- Upright wall between the columns of a rack with twelve goods cells, three high. The two outer walls of the rack are the same part. 100 a year.
- Datum: lower front corner; depth runs backwards, height upwards.
- In front: a 2 mm panel with slots 2 × 30.2 mm, centred at heights 81.5, 255.5 and 429.5.
- Behind: a flat sheet at depth 300.
- Across it run four 1.5 mm shelves, undersides at heights 0, 174, 348 and 522. Each has 1.7 mm slots, open from the rear edge to depth 150.
- Three bars that carry the locks, 5 × 26 mm in section, also pass across, front faces at depth 30, centred at heights 149, 323 and 497.
- Load: up to 200 N spread over one shelf, of which an inner wall takes about 50.
- The rack is welded, but must hold itself square before that.

Only 50 N comes down on an inner wall, so 1.5 mm aluminium is plenty, and 5052 welds well. The part is a flat laser blank, 302 × 523.5 mm with its tabs; every locating feature is free in the cut.

The shelves are slotted from the rear to half depth. I slot this wall from the front to half depth, 1.7 mm wide for 1.5 mm sheet, so the two interlock like a crate and fix each other's height and spacing. The lowest and highest slots lie at the edges and become steps.

Three tabs, 30 mm high and 2 mm long, enter the panel's slots and end flush with its outer face, where they can be welded and dressed.

Three windows of 5.2 × 26.2 mm pass the lock bars with 0.2 mm of play. All five walls are cut to the same outline, so the bars line up through the rack without a jig.

The part in CadQuery (millimetres):

```python
"""Divider."""

import cadquery as cq

SHEET = 2  # the panel in front, and so the length of the tabs
ROWS = 3
CELL_H = 174
RACK_DEEP = 300
RACK_T = 1.5
RACK_H = ROWS * CELL_H + RACK_T
SLOT = RACK_T + 0.2
MOUTH_Z = (1, 162)
DIVIDER_TAB = 30
LATCH_Z = 149
BAR_Y = 30
BAR_H = 26
BAR_T = 5

TAB_ZS = [k * CELL_H + sum(MOUTH_Z) / 2 for k in range(ROWS)]

side = cq.Plane(origin=(-RACK_T / 2, 0, 0), xDir=(0, 1, 0), normal=(1, 0, 0))

tabs = (
    cq.Workplane(side)
    .pushPoints([(-SHEET / 2, z) for z in TAB_ZS])
    .rect(SHEET, DIVIDER_TAB)
    .extrude(RACK_T)
)
slots = (
    cq.Workplane(side)
    .pushPoints([(RACK_DEEP / 4, k * CELL_H + RACK_T / 2) for k in range(ROWS + 1)])
    .rect(RACK_DEEP / 2, SLOT)
    .extrude(RACK_T)
)
bar_holes = (
    cq.Workplane(side)
    .pushPoints([(BAR_Y + (BAR_T + 0.2) / 2, k * CELL_H + LATCH_Z) for k in range(ROWS)])
    .rect(BAR_T + 0.2, BAR_H + 0.2)
    .extrude(RACK_T)
)

divider = (
    cq.Workplane(side)
    .rect(RACK_DEEP, RACK_H, centered=False)
    .extrude(RACK_T)
    .union(tabs)
    .cut(slots)
    .cut(bar_holes)
)

result = divider
```
